A servo motor lies across a robot's forearm and drives the wrist by a toothed belt. This part holds the motor on the casting and lets the fitter tension the belt.

Datum: the motor's axis; x runs along the belt.
- Motor: 60 mm square, pilot Ø50 × 3 mm, four M4 threads on Ø70 at 45°. It weighs 1.2 kg, with its centre about 45 mm behind its face.
- Casting: a flat web with a window 67 mm along x and 64 mm high, through which the motor's body passes. M4 threads at x = ±40, ±30 across.
- The belt's near edge runs about 9 mm in front of the web.
- Tension travel: at least 2 mm along x.
- Shocks: 2 g on top of weight.
- Room: 78 mm high, and 50 mm from the axis on the side away from the wrist.
- Grease mist. 300 a year.

Everything here lies in one plane, so a laser-cut plate does the job without machining. I use 3.04 mm mild steel, zinc plated.

At 96 × 72 mm with R4 corners it laps the window above and below and reaches the four threads. With the tension travel it still ends 49.5 mm from the axis, inside the limit. Four slots, each with 3 mm between its end centres, let plate and motor slide together along the belt.

The motor's pilot sits in a 50.3 mm hole. The loose fit is harmless, because the belt's tension is set by the slots. That hole leaves the weakest section: 21.7 mm of width across the middle. The motor at 3 g brings 35 N at 45 mm, or 1.6 N m, and bends that section to about 50 MPa, well within mild steel. The plate also stays clear of the belt with button-head screws on it.

CAD program (FreeCAD, mm):

```python
"""Tilt motor plate."""

import math
import FreeCAD as App
import Part
from FreeCAD import Vector

CLEAR = {3: 3.4, 4: 4.5, 5: 5.5, 6: 6.6, 8: 9, 10: 11, 14: 15.5}


def circle_of(diameter, count, start=0):
    angles = [math.radians(start + 360 * k / count) for k in range(count)]
    return [(diameter / 2 * math.cos(a), diameter / 2 * math.sin(a)) for a in angles]


def grid_of(u, v):
    return [(a * u / 2, b * v / 2) for a in (-1, 1) for b in (-1, 1)]


TILT_SERVO = dict(frame=60, corners=(80, 74), pilot=(50, 3), spots=circle_of(70, 4, 45), long=95)
SERVO_PILOT_PLAY = 0.3
MOTOR_PLATE_SHEET, TENSION_TRAVEL = 3.04, 3
TILT_PLATE = (96, 72)
TILT_PLATE_HOLES = (80, 60)


def slot(x, y, travel, width, height):
    a, r = travel / 2, width / 2
    wire = Part.Wire([
        Part.LineSegment(Vector(x - a, y - r, 0), Vector(x + a, y - r, 0)).toShape(),
        Part.Arc(Vector(x + a, y - r, 0), Vector(x + a + r, y, 0), Vector(x + a, y + r, 0)).toShape(),
        Part.LineSegment(Vector(x + a, y + r, 0), Vector(x - a, y + r, 0)).toShape(),
        Part.Arc(Vector(x - a, y + r, 0), Vector(x - a - r, y, 0), Vector(x - a, y - r, 0)).toShape(),
    ])
    return Part.Face(wire).extrude(Vector(0, 0, height))


length, width = TILT_PLATE
plate = Part.makeBox(length, width, MOTOR_PLATE_SHEET, Vector(-length / 2, -width / 2, 0))
plate = plate.makeFillet(4, [e for e in plate.Edges if e.BoundBox.ZLength > MOTOR_PLATE_SHEET / 2])

holes = [Part.makeCylinder((TILT_SERVO["pilot"][0] + SERVO_PILOT_PLAY) / 2, MOTOR_PLATE_SHEET)]
for x, y in TILT_SERVO["spots"]:
    holes.append(Part.makeCylinder(CLEAR[4] / 2, MOTOR_PLATE_SHEET, Vector(x, y, 0)))
for x, y in grid_of(*TILT_PLATE_HOLES):
    holes.append(slot(x, y, TENSION_TRAVEL, CLEAR[4], MOTOR_PLATE_SHEET))

result = plate.cut(holes)
Part.show(result)
```
